A front caster of a robotic mower needs the piece that joins its wheel to the chassis, swivels freely and drops 8 mm when the nose is lifted. From the lawn up, on the swivel axis: a collar of 8 bore with a 3 mm cross hole lies from 98 to 106, and plain bushes of 8.12 bore lie from 106 to 116 and 126 to 136. A washer and magnet on the top end stop the drop by landing on the upper bush. The wheel is Ø80 and 28 wide, with a bore of 8.24. Its axis is 40 high and 25 behind the swivel, its middle in line with it; a push-on retainer 1.3 thick bounds it on one side and a washer on the other. It carries 45 N standing and 130 N in a bump, and a root can hold it back with 100 N. Wet grass; 100,000 a year.

One bent rod can be swivel pin, fork and wheel axle at once, with no weld. An 8 mm rod of stainless 304 fits both bushes and wheel.

The root is the worst case. At the lower bush, 66 mm above the wheel's axis, it gives 100 × 66 + 45 × 25 = 7.7 N·m. The rod's modulus is 50 mm³, so that is 154 MPa, and about 160 at the pin hole just below; soft rod bears roughly 205. The rod has to be soft, because bends of 10 mm radius stretch its outside by 4 / 10 = 40 %.

The leg passes the wheel 26.5 mm to one side. The last bend then ends 16.5 mm from the wheel's middle, which leaves straight rod for the retainer. The top ends at 144 mm, 8 above the upper bush.

Both ends are tapped M4, for the washers' screws. The collar's pin hole runs across the trail, near the neutral line of the main bending.

The model, in FreeCAD:

```python
"""Caster stem."""

import math

import FreeCAD as App
import Part
from FreeCAD import Vector

CASTER_R = 40
CASTER_TRAIL = 25
NOSE_FLOOR = 107
STEM_D = 8
STEM_TOP = 144
STEM_BEND = 10
CASTER_W = 28
STEM_PATH = [Vector(0, 0, STEM_TOP), Vector(0, 0, 89), Vector(-6, -26.5, 82), Vector(-CASTER_TRAIL, -26.5, CASTER_R), Vector(-CASTER_TRAIL, CASTER_W / 2 + 0.4, CASTER_R)]
COLLAR_Z = NOSE_FLOOR - 9
STEM_THREAD = 12


def turned(profile):
    """A solid of revolution about an upright axis, from (radius, z) corners."""
    points = [Vector(r, 0, z) for r, z in profile]
    face = Part.Face(Part.makePolygon(points + points[:1]))
    return face.revolve(Vector(0, 0, 0), Vector(0, 0, 1), 360)


def rounded_path(points, radius):
    """A wire of straight lines through the points, with its corners rounded."""
    edges = []
    start = points[0]
    for before, corner, after in zip(points, points[1:], points[2:]):
        back = (before - corner).normalize()
        ahead = (after - corner).normalize()
        half = back.getAngle(ahead) / 2
        setback = radius / math.tan(half)
        arc_start = corner + back * setback
        arc_end = corner + ahead * setback
        arc_mid = corner + (back + ahead).normalize() * (radius / math.sin(half) - radius)
        edges.append(Part.LineSegment(start, arc_start).toShape())
        edges.append(Part.Arc(arc_start, arc_mid, arc_end).toShape())
        start = arc_end
    edges.append(Part.LineSegment(start, points[-1]).toShape())
    return Part.Wire(edges)


path = rounded_path(STEM_PATH, STEM_BEND)
section = Part.Wire([Part.makeCircle(STEM_D / 2, STEM_PATH[0])])
stem = path.makePipeShell([section], True, False)

tapped = turned([(0, 0), (2, 0), (2, STEM_THREAD), (1.65, STEM_THREAD), (1.65, STEM_THREAD + 1.5), (0, STEM_THREAD + 2.5)])
for end, way in ((0, Vector(0, 0, -1)), (-1, Vector(0, -1, 0))):
    place = App.Placement(STEM_PATH[end], App.Rotation(Vector(0, 0, 1), way))
    stem = stem.cut(tapped.transformed(place.toMatrix()))
stem = stem.cut(Part.makeCylinder(1.5, 12, Vector(0, -6, COLLAR_Z + 4), Vector(0, 1, 0)))  # across the trail, so that it spares the fibres that bending loads most

result = stem
Part.show(result)
```
